A 6 kg battery, 181 mm long, 77 mm wide and 167 mm high, lies across a mower in a folded steel tray, strapped down on a 2 mm rubber mat, and this piece keeps it from creeping out endways on slopes and bumps. The tray is 79 mm wide inside, with 3 mm bend radii along its floor and lips 24 mm high above the steel; the stop stands on that floor 1 mm beyond the battery's end, and may not rise above the lips, so that the battery can be lifted over it. Reckon with three times the battery's weight as a sideways push, in a damp place; 1,000 are needed each year.

A low upright plate is enough here, as the strap already holds the battery down. It's laser cut from 3 mm S235 and welded across the tray's floor, then coated with the frame.

The height is 24 mm, level with the tray's lips. The width is 64 mm: the floor is flat for 79 − 2 × 3 = 73 mm between the bends, so the plate sits square with 4.5 mm to spare at each side and needs no shaped corners below. The upper corners are rounded to 4 mm, because the battery's plastic case passes them when it's lifted out.

Three times 6 kg is about 180 N. If it all acts at the top edge, the root sees 180 × 24 / (64 × 3² / 6) = 45 N/mm², far below the steel's 235. A folded foot or gusset would add work for nothing.

CAD program (CadQuery, mm):

```python
"""Battery stop. z = 0 is the top of the mat (TRAY_FLOOR), 2 mm above the tray's steel, on which the stop stands; x runs along the battery."""

import cadquery as cq

TRAY_T = 3
TRAY_FLOOR = 309
TRAY_LIP = 331
MAT_T = 2


def make_battery_stop():
    return (
        cq.Workplane("XY", origin=(0, 0, -MAT_T))
        .box(TRAY_T, 2 * 32, TRAY_LIP - TRAY_FLOOR + MAT_T, centered=(True, True, False))
        .edges("|X and >Z")
        .fillet(4)
    )


result = make_battery_stop()
```
